The left and right sides of a mower's deck are lifted by separate actuators. A shaft across the machine ties them together, so that the deck stays level when one side lags.

- An arm of 9.5 mm steel plate is fixed to each end. The arms' facing sides are 514.5 mm apart.
- Each arm pushes or pulls on the deck 95 mm from the pivot line, which runs parallel to the shaft and 29 mm from its axis.
- Worst case: one actuator has jammed and the other stalls against it through the shaft, with 1,000 N at one arm.
- The deck should then hang no more than 2 mm out of level through twist of the shaft.
- Room: a circle of 46 mm about the shaft's axis, because a silencer passes close by.
- Open to dirt and rain.
- One per machine, 300 a year.

Twist decides this part, so I want a closed section as large as the room allows. S235 box tube of 30 × 30 × 2 measures about 40 mm across its rounded corners and fits the 46 mm circle. Flat ends and straight sides make it easy to weld square to the two arms.

The torque is 1,000 × 0.095 = 95 N m. In the tube's wall that is 95,000 / (2 × 28² × 2) = 30 MPa of shear, so strength is no concern. Over 514.5 mm it twists by 0.8 degrees, which is 1.3 mm at the end of a 95 mm arm, within the 2 mm allowed.

A solid bar would add weight for stiffness that isn't needed, and an open channel would twist far too much. The tube is sawn to length with square ends, and nothing else is done to it before welding.

The model, in OpenSCAD:

```openscad
// Cross shaft.

$fn = 96;

CRANK_T = 9.53;
RAIL_WALL = 2;
ROCKER_X = 262;
ROCKER_TUBE_W = 30;
EPS = 0.01;

module rounded_rectangle(w, h, r) {
    offset(r = r)
        square([w - 2 * r, h - 2 * r], center = true);
}

// The section of a box tube.
module tube(w, h, wall) {
    difference() {
        rounded_rectangle(w, h, wall + 1.5);
        rounded_rectangle(w - 2 * wall, h - 2 * wall, 1.5);
    }
}

linear_extrude(height = 2 * (ROCKER_X - CRANK_T / 2), center = true)
    tube(ROCKER_TUBE_W, ROCKER_TUBE_W, RAIL_WALL);
```
